Ten watts have to leave the power transistors of a quadcopter's speed controller, with a rise of no more than 50 K in moving air of up to 40 °C. The sink lies on them over a soft pad, and also carries the flight controller above. Four M3 screws on a 30.5 mm square pass through both boards. The upper board's grommets, 6 mm across, need seats 5 mm above the sink's underside.

Three coils under that board need 9 x 5.5 mm of room each, down to 1.5 mm, at (11, 2), (-2, 11) and (-11, -2) mm from the centre. A socket 20 mm wide hangs down to 3.7 mm from 13 mm behind the centre rearward. Motor and battery wires limit the sink to 39 x 53 mm. We build 500 a year.

I use nearly all of the plan, 37 x 49 mm, since the height is so short. A 1.2 mm base spreads the heat, and nine fins, 1 mm thick, rise to 4 mm along the length. The channels are 3.1 to 4.5 mm wide, so a 3 mm cutter clears them.

Four bosses, 6.5 mm square and 5 mm high, stand round the screws. They seat the grommets and keep the upper board off the fins. The fins are cut away under the three coils and for 12 mm at the rear, where the socket hangs.

These interruptions rule out plain extruded section, so I mill it from 6061-T6 plate in one set-up. The underside stays as rolled, flat enough for a soft pad.

About 4,000 mm² of surface is left. I estimate a rise of 45 K, with board and leads taking part of the heat. That is close to the limit and must be tested.

The part in CadQuery (millimetres):

```python
"""Heat sink. Its bosses space the two boards."""

import math

import cadquery as cq

M3_CLEAR = 3.2
STACK_PITCH = 30.5
HEAT_SINK, HEAT_BASE, HEAT_FIN, HEAT_FIN_X, HEAT_BOSS = (37, 49, 4), 1.2, 1, (0, 4.2, 8.3, 12.5, 18), (6.5, 5)
HEAT_NOTCH, CUTTER_R = (20.4, 12), 1.5  # the fins stop short of the harness socket
COIL_AT, COIL_TURNS, COIL_GAP = (11, 2), (0, 90, 180), (9.5, 6)  # the coils under the flight controller, and the gap in the fins under each
BASE = (True, True, False)
SIDES = (1, -1)


def both_sides(points):
    return [(side * x, y) for side in SIDES for x, y in points]


def square(pitch, y=0):
    return [(i * pitch / 2, y + j * pitch / 2) for i in SIDES for j in SIDES]


def heat_sink_channels():
    """Between the fins, from end to end; the outer ones stop at the bosses."""
    _, length, _ = HEAT_SINK
    *inner, (a, b) = zip(HEAT_FIN_X, HEAT_FIN_X[1:])
    bosses = (
        cq.Workplane("XY", origin=(0, 0, HEAT_BASE))
        .pushPoints(square(STACK_PITCH))
        .rect(HEAT_BOSS[0], HEAT_BOSS[0])
        .extrude(HEAT_BOSS[1])
    )
    channels = (
        cq.Workplane("XY", origin=(0, 0, HEAT_BASE))
        .pushPoints(both_sides([((a + b) / 2, 0)]))
        .rect(b - a - HEAT_FIN, length + 10)
        .extrude(HEAT_BOSS[1])
        .cut(bosses)
        .edges("|Z")
        .filter(lambda e: abs(e.Center().y) < length / 2)
        .fillet(CUTTER_R + 0.1)
    )
    for a, b in inner:
        channels = channels.union(
            cq.Workplane("XY", origin=(0, 0, HEAT_BASE))
            .pushPoints(both_sides([((a + b) / 2, 0)]))
            .rect(b - a - HEAT_FIN, length + 10)
            .extrude(HEAT_BOSS[1])
        )
    notch_length = HEAT_NOTCH[1] + 5
    notch = (
        cq.Workplane("XY", origin=(0, 0, HEAT_BASE))
        .center(0, HEAT_NOTCH[1] - length / 2 - notch_length / 2)
        .rect(HEAT_NOTCH[0], notch_length)
        .extrude(HEAT_BOSS[1])
    )
    return channels.union(notch)


def coil_gaps():
    x, y = COIL_AT
    turns = [math.radians(turn) for turn in COIL_TURNS]
    return (
        cq.Workplane("XY", origin=(0, 0, HEAT_BASE))
        .pushPoints([(x * math.cos(t) - y * math.sin(t), x * math.sin(t) + y * math.cos(t)) for t in turns])
        .rect(*COIL_GAP)
        .extrude(HEAT_BOSS[1])
    )


channels, gaps = heat_sink_channels(), coil_gaps()
result = (
    cq.Workplane("XY")
    .box(*HEAT_SINK, centered=BASE)
    .pushPoints(square(STACK_PITCH))
    .box(HEAT_BOSS[0], *HEAT_BOSS, centered=BASE)
    .cut(channels)
    .cut(gaps)
    .pushPoints(square(STACK_PITCH))
    .circle(M3_CLEAR / 2)
    .extrude(HEAT_BOSS[1], combine="cut")
)
```
